- Closes the rear end of a robot's stainless cargo cabinet round its door opening, and carries door, lock and seal. Inside: UV-C light and disinfectant.
- Datum: x from the middle, y rearward, z from the floor, in mm.
- Cabinet: 1.2 mm walls, outside at x = ±149, z = 573 to 985, 300 deep inside, ending at y = 195.1. The joint must be tight.
- Plastic rear shell: inner face at y = 197. Its two push buttons, at z = 1,059 and x = 0 and 60, have nuts 27 across on that face. A slap of 100 N must not bend the shell in.
- Frame uprights: x = ±151 to ±171, rear face at y = 160.
- Hinges: M4 screws from inside at x = -132 and -114, z = 543.5 and 1,027. At each height they pass through a stainless bar, 290 x 19 x 6.35, welded behind the face to take the moment of a door pushed against its stops.
- Lock: M4 screws at x = 32 and 48, z = 1,000. A strike 21 high enters at x = 94.
- Seal: 8 wide, on a flat face.
- 250 ml spilt inside must stay in. 200 a year.

The face that takes the seal is also the cabinet's end wall, so it is the same stainless 304, welded on all round. It is 1.9 mm thick, laser-cut and flanged.

The opening is 256 x 397 mm. Its lower edge stands 3.8 mm above the cabinet's floor: 3.8 × 296 × 300 mm holds about 0.34 litres on the level. With its rear end down on a 1:12 ramp, the edge alone holds only 3.8 × 45.6 / 2 × 296 mm³, about 26 ml; there the shut door's seal must keep in the rest. The face is 310 mm wide, so 27 mm remain beside the opening; the bend takes 4.4 mm of them and leaves 22.6 mm flat for the seal. Above the opening, the strike's slot leaves it 12.5 mm.

The sheet runs up to z = 1,080 to back the shell round the buttons, with 32 mm holes that clear their nuts. A 100 N slap acts 74 mm above the cabinet's top weld: 7,400 N mm on 187 mm³ is 40 MPa, even without the flanges. These are 24 mm deep, stiffen the parts above and below the cabinet, and end 13 mm short of the uprights. A 16 x 25 mm slot lets the strike in.

The model, in FreeCAD:

```python
"""Door frame."""

import FreeCAD as App
import Part
from FreeCAD import Vector

WALL = 3
SHEET = 1.9
BEND_RADIUS = {SHEET: 2.5}
CLEARANCE = {4: 4.5}
TOWER_FACE = 200
FRAME_FACE, FRAME_HALF, FRAME_ZS, FRAME_LEG = TOWER_FACE - WALL, 155, (532, 1080), 24
MOUTH_HALF = 128
MOUTH_ZS = (578, 975)
DOOR_ZS = (552, 1018)
HINGE_THICK = 15
HINGE_SCREW_XS = (-132, -114)
HINGE_ZS = (DOOR_ZS[0] - 1 - HINGE_THICK / 2, DOOR_ZS[1] + 1.5 + HINGE_THICK / 2)
LOCK_Z = 1000
LOCK_SCREW_XS = (32, 48)
STRIKE_X = 94
STRIKE_HALF = 10.5
STOP_Z = 1059
RESET_X = 60


def holes(seats, d, depth):
    """Cylinders that go from the seats toward the front."""
    return [Part.makeCylinder(d / 2, depth, seat, Vector(0, -1, 0)) for seat in seats]


def window(half, low, high, radius):
    """A rounded rectangle, centred on x = 0, that runs from the XZ plane to the rear."""
    box = Part.makeBox(2 * half, 300, high - low, Vector(-half, 0, low))
    return box.makeFillet(radius, [e for e in box.Edges if e.BoundBox.YLength > 1])


def block(half, front, rear, low, high, radius):
    """A box, centred on x = 0, with its two upright rear edges rounded."""
    box = Part.makeBox(2 * half, rear - front, high - low, Vector(-half, front, low))
    edges = [e for e in box.Edges if e.BoundBox.ZLength > 1 and e.CenterOfMass.y > rear - 0.01]
    return box.makeFillet(radius, edges)


SWITCH_SEATS = [Vector(x, TOWER_FACE, STOP_Z) for x in (0, RESET_X)]
HINGE_SEATS = [Vector(x, FRAME_FACE, z) for z in HINGE_ZS for x in HINGE_SCREW_XS]
LOCK_SEATS = [Vector(x, FRAME_FACE, LOCK_Z) for x in LOCK_SCREW_XS]

front = FRAME_FACE - FRAME_LEG
outside = block(FRAME_HALF, front, FRAME_FACE, *FRAME_ZS, BEND_RADIUS[SHEET] + SHEET)
inside = block(FRAME_HALF - SHEET, front - 10, FRAME_FACE - SHEET,
               FRAME_ZS[0] - 10, FRAME_ZS[1] + 10, BEND_RADIUS[SHEET])
part = outside.cut(inside)

part = part.cut(window(MOUTH_HALF, *MOUTH_ZS, 10))
strike = window(8, LOCK_Z - STRIKE_HALF - 2, LOCK_Z + STRIKE_HALF + 2, 2)
part = part.cut(strike.translated(Vector(STRIKE_X + 3, 0, 0)))
part = part.cut(holes(HINGE_SEATS + LOCK_SEATS, CLEARANCE[4], SHEET))
part = part.cut(holes(SWITCH_SEATS, 32, WALL + SHEET))  # the frame backs the shell all round the buttons

result = part.removeSplitter()
Part.show(result)
```
